In a closed rotor pod this gear turns an upright shaft from a motor lying at right angles to it, 3.33 times slower than the motor, at up to 10,000 rpm and 2.6 N mm. Heights are from the motor's axis: its pinion has 9 teeth of module 0.3, a 1.63 mm tip radius, and teeth from 2.7 to 5.7 mm from the rotor's axis; the shaft has a knurled 1.6 mm seat from -1.4 mm up to a 2.3 mm collar at +2.55 mm, and a bush flange lies at -2.0 mm. The pod leaves 5.3 mm of radius and a ceiling at +2.9 mm. In flight the shaft and gear rise 0.12 mm, and at rest the rotor's weight must come down on the bush, not on the teeth; 400,000 are needed a year.

The ratio asks for 30 teeth. Acetal is chosen because it slides well on another plastic and on the bush without grease. The tooth load is 2.6 / 4.5 / 0.85 = 0.7 N, with 15% lost in the drive.

Teeth 0.63 mm high hang from a web 0.85 mm thick and 10 mm across, which leaves 0.3 mm to the pod's wall. Their flanks are shaped for the lifted position, since that is where the gear works. At rest the roots still clear the pinion's tips by 0.07 mm.

A 3.2 mm hub runs down to the bush's flange and carries the rotor's weight there. It also gives the press fit, 1.54 mm on the 1.6 mm seat, a length of almost 4 mm, so the small gear sits square. The web's flat back meets the shaft's collar, which ends the press. Five 1.4 mm holes pierce the web, and the gate fits between two of them, away from the teeth.

The model, in CadQuery:

```python
"""Crown gear, at rest: z runs up the rotor's axis, from 4.6 mm (MOTOR_Z) below the motor's axis."""

from math import radians, tan
import cadquery as cq

DRAFT = 0.6
LEAN = tan(radians(DRAFT))
PLAY = 0.2
MOTOR_Z = 4.6
CROWN_TEETH = 30
CROWN_OUT_R, CROWN_TIP, CROWN_ROOT, CROWN_WEB = 5.0, 1.07, 1.7, 0.85  # heights over the motor's axis, at rest
CROWN_TOOTH = [(4.4, 0.17, 0.53), (4.7, 0.15, 0.76), (4.97, 0.1, 0.86)]  # radius, and thickness there at tip and root: the flanks roll on the pinion's with the rotor lifted
CROWN_HUB_D, CROWN_HOLE_D, CROWN_HOLE_AT, CROWN_HOLES = 3.2, 1.4, 3.05, 5
KNURL_PRESS = 0.06
BUSH_FLANGE_H = 0.4
LOWER_BUSH_Z = 2.2
CROWN_Z0, CROWN_Z1 = LOWER_BUSH_Z + BUSH_FLANGE_H, MOTOR_Z + CROWN_ROOT + CROWN_WEB
GEAR_SEAT_D = 1.6


def turned(points):
    return cq.Workplane("XZ").polyline(points).close().revolve(360, (0, 0, 0), (0, 1, 0))


def pin(d, start, end, way=1, tip=0):
    """A round post or hole along z with draft from start to end, and a chamfer there."""
    r, end_r, back = d / 2, d / 2 - way * LEAN * abs(end - start), tip if end < start else -tip
    corner = [(end_r, end + back), (end_r - tip, end)] if tip else [(end_r, end)]
    return turned([(0, start), (r, start), *corner, (0, end)])


def bore(d, mouth, end, lead_in=0.15):
    """A straight hole along z, with a lead-in at its mouth."""
    inward = lead_in if end > mouth else -lead_in
    return turned([(0, mouth), (d / 2 + lead_in, mouth), (d / 2, mouth + inward), (d / 2, end), (0, end)])


tip_z, root_z = MOTOR_Z + CROWN_TIP, MOTOR_Z + CROWN_ROOT
tooth = cq.Solid.makeLoft([
    cq.Workplane("YZ", origin=(r, 0, 0))
    .polyline([(-tip / 2, tip_z), (tip / 2, tip_z), (root / 2, root_z), (-root / 2, root_z)])
    .close()
    .val()
    for r, tip, root in CROWN_TOOTH
])
teeth = (
    cq.Workplane("XY")
    .polarArray(0, 180 / CROWN_TEETH, 360, CROWN_TEETH)
    .eachpoint(lambda loc: tooth.moved(loc))
)
result = (
    cq.Workplane("XY", origin=(0, 0, root_z))
    .circle(CROWN_OUT_R)
    .polarArray(CROWN_HOLE_AT, 0, 360, CROWN_HOLES)
    .circle(CROWN_HOLE_D / 2)
    .extrude(CROWN_WEB)
    .union(teeth)
    .union(pin(CROWN_HUB_D, root_z, CROWN_Z0, tip=PLAY))
    .cut(bore(GEAR_SEAT_D - KNURL_PRESS, CROWN_Z1, CROWN_Z0))
)
```
